An arm reaches out from a crane's main beam to hold the upper end of a power cable, and this foot fixes it to the beam. The beam's lower flange is 50 mm thick and projects 110 mm beyond the web. It has two M16 threads, 164 mm apart along the beam and 40 mm in from the flange's edge. The arm is a square steel tube of 100 mm that lies across the foot midway between the bolts and is welded to it. Allow 300 N of cable pull, acting downward 560 mm out from the bolt line. The arm comes off for transport and works in the rain. We build 24 a year.

Both bolts lie in one line, so the foot's width has to resist the arm's tipping. It tips about its outer edge, 40 mm outside the bolts, so the pull's lever is 560 - 40 = 520 mm. 300 N × 520 mm = 156 N m, and the bolts share 156 / 0.04 = 3.9 kN. That is little for two M16.

A piece of 80 x 25 mm flat in S355, sawn to 220 mm, is enough. Set flush with the flange's edge, it has the bolts on its centreline and stays 30 mm clear of the beam's web, where the weld runs.

The bolt holes are 17.5 mm. At 82 mm from the middle, a bolt's head clears the side of the tube by 18 mm, so a socket fits. With 25 mm of thickness, a 45 mm bolt has 20 mm left for the flange's thread. The foot is painted after the arm is welded on.

CAD program (build123d, mm):

```python
"""Cable arm foot."""

from build123d import *

CLEAR = {3: 3.2, 4: 4.5, 6: 6.6, 10: 11, 12: 13.5, 16: 17.5, 20: 22, 24: 26}  # clearance holes, ISO 273
ARM_FOOT = (220, 80, 25)
ARM_BOLT_X = 82


def flat_bar(w, h, length, holes=(), d=0):
    """A sawn flat along z, drilled through h at each (x, z)."""
    with BuildPart() as p:
        with BuildSketch():
            Rectangle(w, h)
        extrude(amount=length)
        if holes:
            with Locations(*[Plane.XZ * Pos(x, z) for x, z in holes]):
                Hole(d / 2, h)
    return p.part


length, width, t = ARM_FOOT

result = flat_bar(width, t, length, [(0, length / 2 + s * ARM_BOLT_X) for s in (-1, 1)], CLEAR[16])
```
